- Hip belt cover of a worn load-carrying frame: it keeps the frame's lower end on the wearer's pelvis.
- Datum: the belt's middle, on the frame's centre line.
- Frame: two M5 screws, 28 mm to each side and 7 mm above the datum, with 15 mm washers that clamp this part.
- Inside it lies 5 mm foam of the same outline, sewn on. A comfort pad 80 wide and 104 high sticks to that foam over the screws.
- At each end, 38 mm webbing of the waist buckle is sewn on, lapping by 42 mm outside and 66 inside on the left, and by 60 outside on the right, centred 6 mm below the datum.
- Waists from 820 to 1,040 mm. The ends must not meet in front.
- Load: the pack's tipping presses the frame against the pelvis, so the belt carries only the hand tension of the waist strap.
- Rain, sweat, abrasion. One per frame, 200 a year.

Only hand tension pulls on this part, so cloth is enough: 1.5 mm fabric, cut flat in one piece and bent round the body with its foam.

The blank is 760 mm long. On the smallest waist, 820 mm, that leaves about 60 mm between the ends for the buckle, and the webbing covers the rest of the range.

It is 114 mm high at the back, so the 104 mm comfort pad has foam behind its whole height. Towards the ends the upper edge falls by 9 mm, which leaves 105 there, ample for the 38 mm webbing. The end corners are rounded to 20 mm.

Two 5.5 mm holes take the frame's screws. They are smaller than the washers, so the cloth is clamped all round each screw and does not hang on the edge of its hole.

The part in CadQuery (millimetres):

```python
"""Belt. The origin is not the brief's datum: it lies at the belt's left end, level with the datum, and midway through the thickness of cloth and foam.
There x runs along the belt towards its middle, y up, and z away from the wearer."""

from math import copysign, radians
import cadquery as cq

CLEAR = {3: 3.4, 4: 4.5, 5: 5.5, 6: 6.6}
BACK_Z = 1008  # level with the abduction axes
PLATE_FLAT = 40
BELT_ANCHORS = [(28, 1)]  # x, z of the screws that hold the harness to the stay
COVER_T = 1.5
PADDING_T = 5
PADDED_T = COVER_T + PADDING_T
BELT_Z, BELT_H, BELT_DROOP, BELT_CORNER = 1002, 114, 9, 20
BELT_TAIL = 66
COVER = (PADDED_T / 2 - COVER_T, PADDED_T / 2)
BELT_FOLDS = [  # flat, angle, radius
    (BELT_TAIL, -8, 300),
    (66, -80, 73.5),
    (9, -10, 280),
    (2 * PLATE_FLAT, -10, 280),
    (9, -80, 73.5),
    (66, -8, 300),
]


def whole(half):
    """The corners of a symmetric outline from those of its right half."""
    return [*half, *[(-x, y) for x, y in reversed(half)]]


def steps(start, end, count):
    return [start + (end - start) * k / count for k in range(count + 1)]


def bend(angle, radius, t, share=1.0):
    """From the start of a bend to a share of the way round it: the move, and the length used on the flat."""
    mid = radius + t / 2
    centre = copysign(mid, angle)
    turn = cq.Location((0, 0, 0), (0, 1, 0), -angle * share)
    move = cq.Location((0, 0, centre)) * turn * cq.Location((0, 0, -centre))
    return move, radians(abs(angle)) * mid * share


def flats(folds, t):
    """Where each flat of a band begins: its frame, and how far along the blank."""
    found = [(cq.Location(), 0)]
    for flat, angle, radius in folds:
        frame, begin = found[-1]
        move, used = bend(angle, radius, t)
        found.append((frame * cq.Location((flat, 0, 0)) * move, begin + flat + used))
    return found


low, high = COVER
starts = flats(BELT_FOLDS, PADDED_T)
length = starts[-1][1] + BELT_TAIL

half = [
    (length / 2, -BELT_H / 2),
    (length / 2, BELT_H / 2 - BELT_DROOP),
    (length / 2 - 2 * BELT_TAIL, BELT_H / 2),
]
corners = whole(half)
holes = [(side * x, BACK_Z + z - BELT_Z) for x, z in BELT_ANCHORS for side in (1, -1)]
outline = (
    cq.Sketch()
    .polygon([*corners, corners[0]])
    .vertices(">Y")
    .fillet(600)
    .reset()
    .vertices("<X or >X")
    .fillet(BELT_CORNER)
    .reset()
    .push(holes)
    .circle(CLEAR[5] / 2, mode="s")
    .reset()
)
blank = cq.Workplane("XY", origin=(length / 2, 0, low)).placeSketch(outline).extrude(high - low)


def flat_length(frame, begin, flat):
    """A flat stretch of the blank, laid in its frame."""
    stretch = (
        cq.Workplane("XY")
        .box(flat, 2 * BELT_H, 4 * PADDED_T, centered=(False, True, True))
        .translate((begin, 0, 0))
    )
    return blank.intersect(stretch).translate((-begin, 0, 0)).val().moved(frame)


def section(x):
    """The band's cross-section at x along the blank; the top edge droops towards both ends."""
    droop = BELT_DROOP * max(0, 1 - min(x, length - x) / (2 * BELT_TAIL))
    bottom, top = -BELT_H / 2, BELT_H / 2 - droop
    return cq.Wire.makePolygon(
        [(0, bottom, low), (0, top, low), (0, top, high), (0, bottom, high)], close=True
    )


lengths = []
for (flat, angle, radius), (frame, begin) in zip(BELT_FOLDS, starts):
    lengths.append(flat_length(frame, begin, flat))
    sections = []
    for share in steps(0, 1, max(4, round(abs(angle) / 15))):
        move, used = bend(angle, radius, PADDED_T, share)
        place = frame * cq.Location((flat, 0, 0)) * move
        sections.append(section(begin + flat + used).moved(place))
    lengths.append(cq.Solid.makeLoft(sections))
lengths.append(flat_length(*starts[-1], BELT_TAIL))

result = cq.Workplane(obj=lengths[0].fuse(*lengths[1:], tol=0.001)).clean()
```
